- This is the floor of a jib's slewing head. It passes the boom's whole tilting moment, 3.5 kN·m about the y axis, from two upright side plates into the spindle below.
- Datum: the slewing axis and the floor's underside; x runs along the boom.
- Side plates: inner faces at y = ±55, with holes for M12 bolts at x = −127, 0 and 127, 14 mm up.
- Spindle flange, Ø125, under the floor: eight M12 threads on a 96 mm circle, whose angle is still free. Its Ø50 spigot stands 8 mm up, and an air fitting rises from it.
- End covers lie against x = ±146, each with two M5 screws at y = ±22, 14 mm up.
- A brake bracket hangs below on two M8 bolts at x = −112, y = ±15.
- Screw heads 12 mm high stand on the floor, and a cross bar passes 55 mm above the datum.
- Quantity: 60 a year.

The outer side bolts are 254 mm apart, so the moment loads each end of the floor with 3.5 kN·m / 0.254 m = 13.8 kN. At the outermost spindle screws, where two 13 mm holes leave 84 mm of width, a 30 mm floor sees 13.8 kN × 83 mm / 12,600 mm³ = 91 MPa. S355 carries that easily. The thickness also leaves 8 mm of steel under the sideways M12 threads and 10 mm over them, and the screw heads end at 42 mm, below the cross bar.

The eight spindle holes are turned half a pitch, 22.5°, off the boom's line. A hole at 90° would run into the middle side bolt.

The piece is flat bar, 292 × 110 × 30, sawn, then bored and drilled. The Ø50 bore is a close fit for the spigot, goes right through for the air fitting, and has a 1 mm lead-in below.

The model, in build123d:

```python
"""Head floor."""

import math
from build123d import *

SPINDLE_PCD = 96
SPINDLE_BOLTS = 8
SPIGOT_D = 50
BAND_BOLT_X = -112
BAND_BOLT_Y = 15
HEAD_HALF = 148
HEAD_INSIDE = 110
FLOOR_T, FLOOR_BOLTS, FLOOR_BOLT_Z = 30, (-127, 0, 127), 14
COVER_T = 2
COVER_SCREW_Y = 22
FLOOR_HALF = HEAD_HALF - COVER_T
THREADS = {"M4": (4, 0.7, 3.3), "M5": (5, 0.8, 4.2), "M6": (6, 1, 5), "M8": (8, 1.25, 6.8), "M10": (10, 1.5, 8.5), "M12": (12, 1.75, 10.2), "M16": (16, 2, 14),
           "M12x1.25": (12, 1.25, 10.8), "M20x1.5": (20, 1.5, 18.5), "M22x1.5": (22, 1.5, 20.5), "M24x1.5": (24, 1.5, 22.5), "M42x1.5": (42, 1.5, 40.5), "M48x1.5": (48, 1.5, 46.5),
           "M65x2": (65, 2, 63), "G1/8": (9.73, 0.907, 8.8), "G1/4": (13.16, 1.337, 11.8), "G3/8": (16.66, 1.337, 15.25)}
UP = (0, 0, 1)
SIDES = (1, -1)
STANDING = (Align.CENTER, Align.CENTER, Align.MIN)


def polar(radius, angle, z=0):
    return (radius * math.cos(math.radians(angle)), radius * math.sin(math.radians(angle)), z)


def facing(at, way, x=None):
    """A place whose z points the given way."""
    return Location(Plane(origin=at, z_dir=way, x_dir=x))


def hole(at, along, d, depth, **more):
    """A drilled hole; depth is that of its full diameter."""
    return dict(at=list(at), along=list(along), d=d, depth=depth, **more)


def tapped(at, along, size, reach):
    """A tapped hole for a screw that goes in by reach."""
    major, pitch, core = THREADS[size]
    run_out = math.ceil(16 * pitch) / 10
    return hole(at, along, core, reach + 2 * run_out, tap=major, pitch=pitch, tap_depth=reach + run_out)


def drilled(holes):
    """The metal that drills, taps, reamers and countersinks take out."""
    cuts = []
    for h in holes:
        wide, deep = h.get("tap", h.get("ream", h["d"])), h.get("tap_depth", h["depth"])
        mouth = [(h["countersink"] + 1, -0.5), (wide, (h["countersink"] - wide) / 2)] if "countersink" in h else [(wide, -0.5)]
        step = [(h["d"], deep), (h["d"], h["depth"])] if "tap" in h else []
        point = [(0, h["depth"] + (0 if h.get("flat") else 0.3 * h["d"]))]
        section = Face(Wire.make_polygon([(d / 2, 0, z) for d, z in [(0, -0.5), *mouth, (wide, deep), *step, *point]]))
        cuts.append(facing(h["at"], h["along"]) * Solid.revolve(section, 360, Axis.Z))
    return cuts


SPINDLE_CIRCLE = [polar(SPINDLE_PCD / 2, 360 * (k + 0.5) / SPINDLE_BOLTS)[:2] for k in range(SPINDLE_BOLTS)]
FLOOR_HOLES = [*(tapped((x, s * HEAD_INSIDE / 2, FLOOR_BOLT_Z), (0, -s, 0), "M12", 14) for x in FLOOR_BOLTS for s in SIDES),
               *(tapped((e * FLOOR_HALF, s * COVER_SCREW_Y, FLOOR_BOLT_Z), (-e, 0, 0), "M5", 8) for e in SIDES for s in SIDES),
               *(tapped((BAND_BOLT_X, s * BAND_BOLT_Y, 0), UP, "M8", 12) for s in SIDES)]
FLOOR_SPINDLE_HOLES = [hole((x, y, 0), UP, 13, FLOOR_T + 1) for x, y in SPINDLE_CIRCLE]

with BuildPart() as floor:
    Box(2 * FLOOR_HALF, HEAD_INSIDE, FLOOR_T, align=STANDING)
    Cylinder(SPIGOT_D / 2, FLOOR_T, align=STANDING, mode=Mode.SUBTRACT)  # H7 for the spindle
    chamfer(floor.edges().filter_by(GeomType.CIRCLE).sort_by(Axis.Z)[0], 1)
    add(drilled(FLOOR_HOLES + FLOOR_SPINDLE_HOLES), mode=Mode.SUBTRACT)

result = floor.part
```
